- Carries every connection of a robot arm at the rear of its base.
- Rear wall of the earthed metal base: 126 mm wide at the foot, 115 mm at the top, and 161 mm high, with an opening of 84 × 128 mm, whose centre is 81 mm above the base's underside. From the opening's centre, six M4 threads lie at (±50, ±64) and (±50, 0).
- It must hold:
  - one rectangular power connector, 220 V: cut-out 35 × 60 mm, flange 43 × 93 mm, M4 screws on 32 × 83 mm;
  - one round socket: cut-out 29.5 mm, flange 36.5 mm square, M3 screws on 29.4 mm square;
  - three M5 air fittings, 9 mm across;
  - six M12 × 1 push buttons with 14 mm bezels.
- All their tails must hang inside the opening. The back can't be reached with a spanner once it is closed.
- Load: plugs pushed in by hand. Dry workshop.
- 500 a year.

Nobody can hold a nut behind this panel, so every bought piece screws into the panel itself. That sets the thickness: 4 mm gives five turns of M5 and four of M12 × 1. The sheet is 5052 aluminium, cut by laser, which makes the large cut-outs and the outline in one go. The threads are then tapped in a jig.

The panel measures 110 × 148 mm and overlaps the opening on all sides. The power connector stands upright on one half, 22 mm from the centre line. The round socket is at the top of the other half, 25 mm from it, which leaves 7 mm between the two flanges. The air fittings sit in a row below the socket at 12 mm spacing. The buttons fill the lower part in two columns, 19 mm apart each way, so 5 mm remains between bezels and a finger presses only one.

Six plain 4.5 mm holes fix the panel. It is powder-coated, with its 17 threads plugged, as the coat would choke them. The coat also parts the panel from the earthed base, so a loose 220 V core could make it live. One fixing screw therefore has an M4 toothed washer under its head, which cuts through the coat to the metal. This screw goes in without thread locker, so that its thread touches the base's; the washer's teeth keep it from working loose.

The model, in FreeCAD:

```python
"""Connector panel, drawn as seen from outside. The origin is the opening's centre, and z = 0 is the panel's back.

The places of the bought pieces are given otherwise: x to the left of that centre, and height above the base's underside.
"""

import FreeCAD as App
import Part
from FreeCAD import Vector

Z = Vector(0, 0, 1)
CLEAR = {3: 3.4, 4: 4.5, 5: 5.5, 6: 6.6, 8: 9, 10: 11}
PLATE = 4                               # thickness
PLATE_Z = 81                            # height of the opening's centre above the base's underside
PANEL = (110, 148)
PANEL_SCREWS = (100, 128)               # one has a toothed washer under its head and no thread locker, to earth the panel
PLUG_AT, PLUG_CUTOUT, PLUG_SCREWS = (22, 91), (35, 60), (32, 83)        # size 10B bulkhead housing
ROUND_AT, ROUND_CUTOUT, ROUND_SCREWS = (-25, 122), 29.5, (29.4, 29.4)   # shell 20 flange socket, for the encoders and the user's lines
AIR_INLETS = [(x, 88) for x in (-36, -24, -12)]
BUTTONS, BUTTON_THREAD = [(x, z) for z in (28, 47, 66) for x in (-13, -32)], (12, 1)    # one releases each brake


def corners(size):
    return [(sx * size[0] / 2, sy * size[1] / 2) for sx, sy in ((1, 1), (-1, 1), (-1, -1), (1, -1))]


def rounded(width, height, corner):
    centres = corners((width - 2 * corner, height - 2 * corner))
    arcs = [Part.makeCircle(corner, Vector(x, y, 0), Z, 90 * i, 90 * (i + 1)) for i, (x, y) in enumerate(centres)]
    edges = []
    for i, arc in enumerate(arcs):
        edges += [Part.makeLine(arcs[i - 1].Vertexes[-1].Point, arc.Vertexes[0].Point), arc]
    return Part.Face(Part.Wire(edges))


PANEL_POINTS = corners(PANEL_SCREWS) + [(s * PANEL_SCREWS[0] / 2, 0) for s in (-1, 1)]


def plate(outline, thickness, holes):
    """A laser-cut plate with its (point, diameter) holes."""
    tools = [Part.makeCylinder(d / 2, thickness + 2, Vector(x, y, -1)) for (x, y), d in holes]
    return outline.extrude(Vector(0, 0, thickness)).cut(tools)


# tapped holes, at their threads' nominal diameters
PANEL_CUTS = [
    *[((x - PLUG_AT[0], y + PLUG_AT[1] - PLATE_Z), 4) for x, y in corners(PLUG_SCREWS)],        # connector screws
    *[((x - ROUND_AT[0], y + ROUND_AT[1] - PLATE_Z), 3) for x, y in corners(ROUND_SCREWS)],     # socket screws
    *[((-x, z - PLATE_Z), 5) for x, z in AIR_INLETS],                                           # air inlets
    *[((-x, z - PLATE_Z), BUTTON_THREAD[0]) for x, z in BUTTONS],                               # buttons
]

plug_cutout = rounded(*PLUG_CUTOUT, 2).translated(Vector(-PLUG_AT[0], PLUG_AT[1] - PLATE_Z, 0))
round_cutout = Part.Face(Part.Wire(Part.makeCircle(ROUND_CUTOUT / 2, Vector(-ROUND_AT[0], ROUND_AT[1] - PLATE_Z, 0))))
outline = rounded(*PANEL, 4).cut([plug_cutout, round_cutout])

result = plate(outline, PLATE, [(q, CLEAR[4]) for q in PANEL_POINTS] + PANEL_CUTS)
Part.show(result)
```
